- Inner end of a plug-in arm with a clockwise rotor. It slides into a socket in the aircraft's body and is removed by hand after each flight day.
- Datum: the socket's mouth, z outward along the arm; angles right-handed about z from the key pin.
- Socket: 24 mm bore, 45 mm deep; its electrical receptacle, 21 mm across, fills the bottom up to z = -42.5. A 2 mm key pin at z = -28, 0 degrees, sets the rotor's angle. A 3 mm pin stands at -90 degrees; in sockets for the other rotation it stands at +90, and this arm must then stay at least 10 mm out.
- A screwed collar, 35 mm clear inside its thread and 28.6 at its lip, pulls the arm home.
- Arm tube: 28 x 1 mm, starting at z = 3, located by a 2 mm pin at z = 21, 135 degrees.
- Electrical plug, 20.9 mm across, inside the inner end, with a 2 mm pin at z = -36, 135 degrees.
- Load: 27 N of lift at z = 319.
- 180 a year, in rain and dust.

The spigot carries the whole arm, yet must slide in by hand. It is turned from 6061, 23.95 mm across in the 24 mm bore, with a 21 mm bore for the plug. Lift bends it at the mouth with 27 N x 319 mm = 8.6 N m; over 551 mm³ that is 16 MPa.

A flange of 33 x 3 mm passes the collar's thread and gives its lip a face to press on. The flange stops the arm, not the pins: both slots run 3 mm past the pins' centres.

The key slot is 2.06 mm wide, since its play becomes an error in the rotor's angle. The second slot only sorts the arms, so it has 3.4 mm for a 3 mm pin. Both flare at the mouth to find their pins. In a wrong socket the end meets the thick pin 15.5 mm out; if the arm is turned a quarter, this pin enters the key slot's flare and jams there, still 12.8 mm out.

Outside, a 25.8 mm sleeve gives the tube 26 mm of bond. It is left bare for the glue. The clock pins' holes are 0.02 mm under size and hold them.

The model, in build123d:

```python
"""Arm spigot CW. Here z is measured from the aircraft's centre, so the socket's mouth is at z = 231; the key slot is toward -X."""

import math
from build123d import *

EDGE, LEAD = 0.3, 0.5  # broken edge, lead-in
PRESS = 0.02  # a hole for a pin or a plug is this much under size
TUBE_D, TUBE_WALL = 28, 1
SPIGOT_D, SPIGOT_PLAY, SPIGOT_BORE, SPIGOT_START, SPIGOT_END = 24, 0.05, 21, 189, 260
FLANGE_D, FLANGE_T = 33, 3
SOCKET_FACE = 231
KEY_ANGLE = 45
KEY_SLOT_END = 206
KEY_FLARE = 1.2
KEY_FLARE_L = 2.5
KEY_SLOT = 2.06
CODE_SLOT = 3.4
CLOCK_D = 2
PLUG_PIN_AT = 195
TUBE_PIN_AT = 252
TUBE_START = SOCKET_FACE + FLANGE_T
UP = (Align.CENTER, Align.CENTER, Align.MIN)
CUT = Mode.SUBTRACT


def sin(a):
    return math.sin(math.radians(a))


def cos(a):
    return math.cos(math.radians(a))


def polar(r, a):
    return r * cos(a), r * sin(a)


def half_section(*corners):
    """A section to revolve about Z. A corner is (r, z), (r, z, chamfer) or (r, z, 0, fillet)."""
    with BuildSketch(Plane.XZ) as section:
        Polygon(*[c[:2] for c in corners], align=None)
        for r, z, *finish in corners:
            corner = section.vertices().sort_by_distance((r, z, 0))[0]
            if len(finish) == 1:
                chamfer(corner, finish[0])
            elif finish:
                fillet(corner, finish[1])
    return section.sketch


def radial(z, angle):
    """A plane on the arm's axis whose normal points outward, angle degrees from the key slot, and whose X runs along the arm."""
    return Plane((0, 0, z), x_dir=(0, 0, 1), z_dir=(*polar(-1, angle), 0))


def key_slot(width):
    """From the spigot's end along +X, with a flared mouth."""
    half, end = width / 2, KEY_SLOT_END - SPIGOT_START
    with BuildSketch() as slot:
        SlotOverall(2 * end, width)
        Polygon((-end, -half - KEY_FLARE), (0, -half - KEY_FLARE), (KEY_FLARE_L, -half), (KEY_FLARE_L, half), (0, half + KEY_FLARE), (-end, half + KEY_FLARE), align=None)
    return slot.sketch


CLOCK_ANGLE = 180 - KEY_ANGLE  # the arm's underside, seen from the spigot's key slot
hand = -1

fit, sleeve, bore = (SPIGOT_D - SPIGOT_PLAY) / 2, TUBE_D / 2 - TUBE_WALL - 0.1, SPIGOT_BORE / 2
with BuildPart() as part:
    revolve(half_section((bore, SPIGOT_START, EDGE), (fit, SPIGOT_START, LEAD), (fit, SOCKET_FACE), (FLANGE_D / 2, SOCKET_FACE, EDGE), (FLANGE_D / 2, TUBE_START, EDGE), (sleeve, TUBE_START),
                         (sleeve, SPIGOT_END, LEAD), (bore, SPIGOT_END, LEAD)), Axis.Z)
    for angle, width in ((0, KEY_SLOT), (90 * hand, CODE_SLOT)):
        extrude(radial(SPIGOT_START, angle) * key_slot(width), SPIGOT_D, dir=radial(0, angle).z_dir, mode=CUT)
    with Locations(radial(PLUG_PIN_AT, CLOCK_ANGLE), radial(TUBE_PIN_AT, CLOCK_ANGLE)):
        Cylinder((CLOCK_D - PRESS) / 2, SPIGOT_D, align=UP, mode=CUT)

result = part.part
```
